Cable sleeves loop from section to section outside a jointed robot, and each needs a firm anchor beside a joint. Design that anchor; 25 are needed a year.

It mounts over the end of a cross bar that has two M4 threads, 13 mm above and below its middle. Take that middle as the datum. One M3 screw, 43 mm up and 13 mm to one side, holds two rubber-lined clips tab on tab. Their loops take sleeves up to 12 mm thick, centred 13 mm to each side of the screw. Each sleeve comes from above and ends just below its clip; from there its wires go on inward, over the bar.

At three axles the clip screw lies behind the bar, with the clips on the outer face. At two it lies ahead, with the clips on the inner face. Allow for a 20 N sideways tug from a snagged loop. The robot works in damp air.

Both M4 screws and the clip screw are parallel, so a flat plate does the job: 2.5 mm 5052, laser-cut and anodised black. Turned over, it leans the other way and shows its clip nut on the other face. One piece therefore serves all five places.

The foot is 12 mm wide and 38 mm high and takes both M4 screws, so the mast can't turn. The stem leans over to the clip screw and is 14 mm wide. A 12 mm sleeve centred 13 mm from the screw begins 7 mm from it, just at the stem's edge, so the wires of the two sleeves pass on each side of the stem. Where the clips are on the outer face, the wires on the foot's side turn inward through the 18 mm between foot and head.

A 20 N tug bends the stem by 20 × 24 = 480 N mm above the foot, which is 33 MPa.

The head is 32 × 12 mm and backs the clips. A clinch nut takes their M3 screw. All corners are rounded by 2.5 mm.

The model, in FreeCAD:

```python
"""Harness mast. Stands under the two M4 screws at the cross bar's end, and holds the clips of both sleeves that end at this axle."""

import FreeCAD as App
import Part
from FreeCAD import Vector

CLEAR = {2: 2.2, 2.5: 2.9, 3: 3.4, 4: 4.3}
CLINCH_D = 4.2
SHEET = 2.5
BAR_END_HOLES = (-13, 13)
MAST_LEAN = 13
MAST_CLIP = 43
MAST_FOOT, MAST_STEM, MAST_HEAD, MAST_R = (12, 38), 14, (32, 12), 2.5


def mast_outline():
    """The middle of a bar's end is the origin. The wires of a sleeve pass each side of the stem."""
    (foot, high), stem, (head, deep) = MAST_FOOT, MAST_STEM / 2, MAST_HEAD
    top = [(stem, MAST_CLIP - deep / 2), (head / 2, MAST_CLIP - deep / 2), (head / 2, MAST_CLIP + deep / 2)]
    points = [(-foot / 2, -high / 2), (foot / 2, -high / 2), (MAST_LEAN + stem, BAR_END_HOLES[1]),
              *[(MAST_LEAN + x, y) for x, y in top], *[(MAST_LEAN - x, y) for x, y in reversed(top)],
              (MAST_LEAN - stem, high / 2), (-foot / 2, high / 2)]
    return Part.Face(Part.makePolygon([Vector(x, y, 0) for x, y in points + points[:1]]))


mast = mast_outline().extrude(Vector(0, 0, SHEET))
mast = mast.makeFillet(MAST_R, [e for e in mast.Edges if e.BoundBox.ZLength > SHEET / 2])

holes = [Part.makeCylinder(CLEAR[4] / 2, SHEET, Vector(0, y, 0)) for y in BAR_END_HOLES]
holes.append(Part.makeCylinder(CLINCH_D / 2, SHEET, Vector(MAST_LEAN, MAST_CLIP, 0)))

result = mast.cut(holes)
Part.show(result)
```
